A switchgear cupboard in a kitchen machine breathes through groups of slots in its vertical rear wall. The floor and walls around it get hosed down. Design the guard that keeps spray out of one group.

- Each group: seven level slots, 120 mm wide and 6 mm high, at 12 mm pitch, so 78 mm high overall.
- The wall is flat 2 mm stainless sheet and can be welded.
- A cable gland sits above one of the groups; its body begins 65 mm above the middle of the slots.
- Air must pass both ways by natural draught, and water that gets in must drain.
- No load except a knock.
- Two groups per machine, 800 guards a year.

Spray comes from above, behind and the sides, so the guard must be a box that is open only below: air turns upward into it, and water runs out by the same way. It is one blank of 1 mm 304, laser-cut and bent, in the wall's own material so that it welds without rust.

It is 128 mm wide, which leaves 3 mm beside the slots on each side. Its top lies 45 mm above their middle, 6 mm over the top slot and 20 mm short of the gland; it ends 16 mm below the lowest slot. The roof stands 3 mm past each side, so water drips clear of the seam beneath it. That alone doesn't stop spray from the side or behind: sides that end level with the top of their bends leave an opening 2 mm high and 17 mm long under the roof on each side, with a bare notch at its outer corner, only 3 mm above the top slot. So the sides rise by another 1.5 mm from the wall to 17 mm out, which leaves 0.5 mm under the roof, and both seams and corner notches are TIG-welded shut over a copper bar before the guard goes on the wall.

At 20 mm deep it is hard to catch on. The open bottom is then 126 × 19 mm, about 2,400 mm². That is less than half the area of the slots, so it governs the air flow.

The part in CadQuery (millimetres):

```python
"""Vent hood. Its origin is on the wall's outer face, level with the roof's top and 45 mm above the slots' middle; y points away from the wall, z up."""

import cadquery as cq

PANEL = 1
VENT_HOOD = (128, 20, 100, 45)


def make_vent_hood():  # open below, it keeps spray out of the switchgear's slots
    width, deep, high, _ = VENT_HOOD
    half = width / 2
    low = cq.Workplane("XY", origin=(0, 0, -high))
    upright = (True, False, False)

    sides = (
        low.box(width, deep, high - 3 * PANEL, centered=upright)
        .edges("|Z and >Y")
        .fillet(2 * PANEL)
        .cut(
            low.box(width - 2 * PANEL, deep - PANEL, high - 3 * PANEL, centered=upright)
            .edges("|Z and >Y")
            .fillet(PANEL)
        )
    )
    roof = (
        low.box(width - 4 * PANEL, deep, high, centered=upright)
        .edges("|X and >Y and >Z")
        .fillet(2 * PANEL)
        .cut(
            low.box(width - 4 * PANEL, deep - PANEL, high - PANEL, centered=upright)
            .edges("|X and >Y and >Z")
            .fillet(PANEL)
        )
    )
    brim = cq.Workplane("XY", origin=(0, 0, -PANEL)).box(
        width + 6, deep - 3 * PANEL, PANEL, centered=upright
    )
    hood = sides.union(roof).union(brim)
    for x in (-half, half - PANEL):  # the sides rise to 0.5 under the roof; weld shuts these seams and the corner notches
        hood = hood.union(
            cq.Workplane("XY", origin=(x, 0, -3 * PANEL)).box(
                PANEL, deep - 3 * PANEL, 2 * PANEL - 0.5, centered=False
            )
        )
    return hood


result = make_vent_hood()
```
